The battery bay of a driverless truck needs its right-hand door panel. Distances run rearward from the hinge axis, heights from the floor.

The truck's flank stands upright to 795 mm and leans in by 14° above; the panel continues it. Around the opening:

- Front: a fixed panel ends 7 mm ahead of the axis up to 717 mm, then slants back to 245 mm at 924 mm. Its lower edge is at 125 mm.
- Top: the deck's edge at 926 mm.
- Rear: a casting at 820 mm up to 486 mm, then at 787 mm up to 803 mm, then slanting to 815 mm at 924 mm.

Hinge barrels of 14 mm, at 230 and 620 mm, have leaves welded behind the panel. So are two box ribs, at 230 and 540 mm. A cam lock of 19 mm with two flats 16 mm apart sits 723 mm back, 628 mm up. One person lifts the door off. 120 a year, indoors.

One skin of 2 mm S235 is enough, since the ribs stiffen it. It weighs about 9.5 kg, or 12 kg with ribs and lock, which one person can lift off. At 120 a year it is laser-cut and creased once on the brake by 14°, with a 4 mm radius inside, so that it follows the flank.

The outline follows its neighbours at a small gap:

- 8 mm behind the hinge axis at the front, which leaves 1 mm to the 14 mm barrel, whose radius is 7 mm. At 7 mm there would be no clearance, and the swinging edge would rub on the hinge's fixed half and scrape off the coating;
- 6 mm under the deck;
- 6 to 7 mm at the casting, whose step the rear edge repeats;
- 8 to 11 mm along the slanting front corner.

The foot ends at 125 mm, in line with the fixed panel.

The lock's hole is 19.2 mm round with flats 16.2 mm apart, above and below, so that the body cannot turn with the key. All cut edges are broken by 0.2 mm because hands grip them. Powder coating follows once ribs and hinge leaves are welded on.

The part in build123d (millimetres):

```python
"""Right door. x runs forward, y to the left from the truck's middle, and z up from the floor; the hinge axis stands at x = -492, y = -649."""

from math import atan2, cos, pi, radians, sin, tan
from build123d import *

CUT = Mode.SUBTRACT
AHEAD = (1, 0, 0)
RIGHT = (0, -1, 0)
EDGE_BREAK, SKIN_BREAK = 0.5, 0.2  # chamfers on the cut edges that a hand meets, on plates and forks, and on bent sheets and sawn ends
HALF_WIDTH, CREASE_Z, LEAN = 650, 795, 14
SKIN, SKIN_FOOT_Z, SKIN_TOP_Z, CREASE_R = 2, 125, 920, 4
DOOR_OUTLINE = [(-1306, SKIN_FOOT_Z), (-500, SKIN_FOOT_Z), (-500, 715), (-745, SKIN_TOP_Z, 40), (-1300, SKIN_TOP_Z), (-1272, CREASE_Z + 10), (-1272, 480), (-1306, 480)]  # the front edge clears the hinge barrels by 1
LOCK_X = -1215
LOCK_Z = 628
LOCK_D = 19
LOCK_FLATS = 16
GRILLE, GRILLE_AT = (177, 204, 24), (-700, 680)  # the air inlet in the left door: cut-out, outside, depth


def outline(points):
    """A sketch through corners (u, v) or (u, v, radius)."""
    if sum(a[0] * b[1] - a[1] * b[0] for a, b in zip(points, points[1:] + points[:1])) < 0:
        points = points[::-1]
    with BuildSketch() as sketch:
        Polygon(*[p[:2] for p in points], align=None)
        for p in points:
            if len(p) > 2:
                fillet(sketch.vertices().sort_by_distance((*p[:2], 0))[0], p[2])
    return sketch.sketch


def oblong(u0, u1, v0, v1, r=0):
    return [(u, v, r) if r else (u, v) for u, v in ((u0, v0), (u1, v0), (u1, v1), (u0, v1))]


def strip(path, t, r):
    """The corners of a bent strip's section round its middle line; a third number is that bend's inner radius."""
    flanks = ([], [])
    for k, p in enumerate(path):
        ways = [atan2(b[1] - a[1], b[0] - a[0]) for a, b in zip(path[max(k - 1, 0):], path[max(k - 1, 0) + 1:k + 2])]
        turn = (ways[-1] - ways[0] + pi) % (2 * pi) - pi
        for flank, s in zip(flanks, (1, -1)):
            a, reach = ways[0] + turn / 2 + s * pi / 2, t / 2 / cos(turn / 2)
            corner = (p[0] + reach * cos(a), p[1] + reach * sin(a))
            flank.append((*corner, (p[2] if len(p) > 2 else r) + t * (turn * s < 0)) if turn else corner)
    return flanks[0] + flanks[1][::-1]


def slab(shape, w0, w1, mode=Mode.ADD, plane=Plane.XY):
    """Extrudes corners or a sketch from w0 to w1 along the plane's normal."""
    sketch = outline(shape) if isinstance(shape, list) else shape
    extrude(plane.offset(w0) * sketch, w1 - w0, dir=plane.z_dir, mode=mode)


def break_edges(faces, size=EDGE_BREAK, how=chamfer):
    """Chamfers or rounds the rim and the windows of the sides that these faces form."""
    edges = [edge for face in faces for edge in face.edges()]
    how([edge for edge in edges if edges.count(edge) == 1 and not edge.is_closed], size)


def break_sheet_edges(part, t, size, how=chamfer):
    """The same on both sides of a bent sheet; a size of 0 leaves it as it is cut."""
    if size:
        break_edges([face for face in part.faces() if not any(0.99 < edge.length / t < 1.1 for edge in face.edges())], size, how)


SIDE_VIEW = Plane((0, 0, 0), x_dir=AHEAD, z_dir=RIGHT)


def flank_section(s):
    """The sheet of one side: upright to the crease, then leaning in."""
    half = SKIN / 2
    y, z = HALF_WIDTH - half, CREASE_Z - half * tan(radians(LEAN / 2))
    return strip([(s * y, 100), (s * y, z), (s * (y - 200 * tan(radians(LEAN))), z + 200)], SKIN, CREASE_R)


broken = SKIN_BREAK
s = -1
broken = broken

with BuildPart() as part:
    slab(flank_section(s), -1400, -400, plane=Plane.YZ)
    slab(DOOR_OUTLINE, -700, 700, Mode.INTERSECT, SIDE_VIEW)
    with BuildSketch(SIDE_VIEW):
        with Locations((LOCK_X, LOCK_Z)):
            Circle(LOCK_D / 2 + 0.1)
            Rectangle(30, LOCK_FLATS + 0.2, mode=Mode.INTERSECT)
    extrude(amount=700, both=True, mode=CUT)
    if s > 0:
        (x, z), half = GRILLE_AT, GRILLE[0] / 2
        slab(oblong(x - half, x + half, z - half, z + half, 2), -700, 700, CUT, SIDE_VIEW)
    break_sheet_edges(part, SKIN, broken)

result = part.part
```
